Design the piece that holds a quadrotor's forward camera and an upright marker rod on its top deck. The origin is on the deck's upper face at the tower's axis, and the camera looks along -x.

1. The deck ends in a corner at x = -57. It has 3.2 mm holes at (-40, ±9.5).
2. A column 2 mm thick pokes up through the deck along y = 0, from x = -47 to -66, and stands 5 mm proud.
3. The camera's case is 21 deep, 44 wide and 34 mm high, with its rear face at x = -56. It has M3 threads 6 mm deep in its underside at (-66, ±12). Keep the underside within 10 mm of the deck.
4. The rod is 6 mm thick and 175 mm long, and stands at x = -48 with its foot 7 mm above the deck.
5. Camera and lens weigh 82 g, centred near x = -86. A landing triples that to 2.4 N.

We need 100 a year.

The camera hangs out past the deck's corner, right over a column that pokes through. So the bracket has to bridge the column and reach forward. I print it in PA12, since it has features from above and below and only 100 are needed.

A block 40 mm wide and 7 mm high carries the camera out to x = -82. A slot 2.3 mm wide and 5.3 mm high in its underside straddles the column.

The camera's screws come from below. Their counterbores are 4 mm deep and leave 3 mm under the heads, so short screws reach the threads.

Behind the camera a 3 mm flange takes the two deck bolts. In a landing, 2.4 N acts 29 mm ahead of the deck's corner and the bolts sit 17 mm behind it, so they share a pull of only about 4 N.

The rod stands in an 11 mm post with a socket 14 mm deep and 6.4 mm wide, which leaves room for glue.

The model, in FreeCAD:

```python
"""Camera bracket. Stands on the top deck astride the front column; carries the camera and the upright rod."""

import math
import FreeCAD as App
import Part
from FreeCAD import Vector

M3_CLEAR = 3.2
PLATE = 2
COLUMN_IN, COLUMN_OUT, COLUMN_TOP = 47, 66, 230
TOP_DECK_Z = 223
ROOF_Z = TOP_DECK_Z + PLATE
CAMERA_X, CAMERA_Z, CAMERA = -56, 232, (21, 44, 34)  # rear face, underside, case
CAMERA_SCREWS = [(-10, y) for y in (-12, 12)]
BRACKET_BACK, BRACKET_FRONT, BRACKET_T = -35, -82, 3
BRACKET_SCREWS = [(-40, y) for y in (-9.5, 9.5)]
ROD_D, ROD_PLAY = 6, 0.4
TOP_ROD_X = -48
TOP_ROD_SOCKET = 14


def taut(circles):
    """The face inside a band drawn taut round circles (x, y, r), given anticlockwise."""
    ways = [math.atan2(b[1] - a[1], b[0] - a[0]) - math.acos((a[2] - b[2]) / math.dist(a[:2], b[:2])) for a, b in zip(circles, circles[1:] + circles[:1])]
    rim = lambda c, way: Vector(c[0] + c[2] * math.cos(way), c[1] + c[2] * math.sin(way), 0)
    edges = []
    for k, c in enumerate(circles):
        turn = (ways[k] - ways[k - 1]) % math.tau
        edges.append(Part.Arc(rim(c, ways[k - 1]), rim(c, ways[k] - turn / 2), rim(c, ways[k])).toShape())
        edges.append(Part.LineSegment(rim(c, ways[k]), rim(circles[(k + 1) % len(circles)], ways[k])).toShape())
    return Part.Face(Part.Wire(edges))


high = CAMERA_Z - ROOF_Z
foot = taut([(BRACKET_BACK - 4, -10, 4), (BRACKET_BACK - 4, 10, 4), (CAMERA_X, 14, 4), (CAMERA_X, -14, 4)]).extrude(Vector(0, 0, BRACKET_T))

width = CAMERA[1] - 4
block = Part.makeBox(TOP_ROD_X - BRACKET_FRONT, width, high, Vector(BRACKET_FRONT, -width / 2, 0))
block = block.makeFillet(3, [e for e in block.Edges if e.BoundBox.ZLength > high / 2])

post = Part.makeCylinder(ROD_D / 2 + 2.5, high + TOP_ROD_SOCKET, Vector(TOP_ROD_X, 0, 0))
socket = Part.makeCylinder((ROD_D + ROD_PLAY) / 2, TOP_ROD_SOCKET + 1, Vector(TOP_ROD_X, 0, high))
bracket = foot.multiFuse([block, post]).removeSplitter().cut(socket)
top = high + TOP_ROD_SOCKET
bracket = bracket.makeChamfer(0.5, [e for e in bracket.Edges if abs(e.CenterOfMass.z - top) < 0.01])

slot = PLATE + 0.3
cuts = [Part.makeBox(COLUMN_OUT, slot, COLUMN_TOP - ROOF_Z + 0.3 + 1, Vector(0.3 - COLUMN_IN - COLUMN_OUT, -slot / 2, -1))]
for x, y in BRACKET_SCREWS:
    cuts.append(Part.makeCylinder(M3_CLEAR / 2 + 0.1, BRACKET_T + 2, Vector(x, y, -1)))
for x, y in CAMERA_SCREWS:
    hole = Part.makeCylinder(M3_CLEAR / 2 + 0.1, high + 2, Vector(CAMERA_X + x, y, -1))
    bore = Part.makeCylinder(3.8, high - BRACKET_T + 1, Vector(CAMERA_X + x, y, -1))
    cuts.append(hole.fuse(bore))
for tool in cuts:
    bracket = bracket.cut(tool)

result = bracket.removeSplitter()
Part.show(result)
```
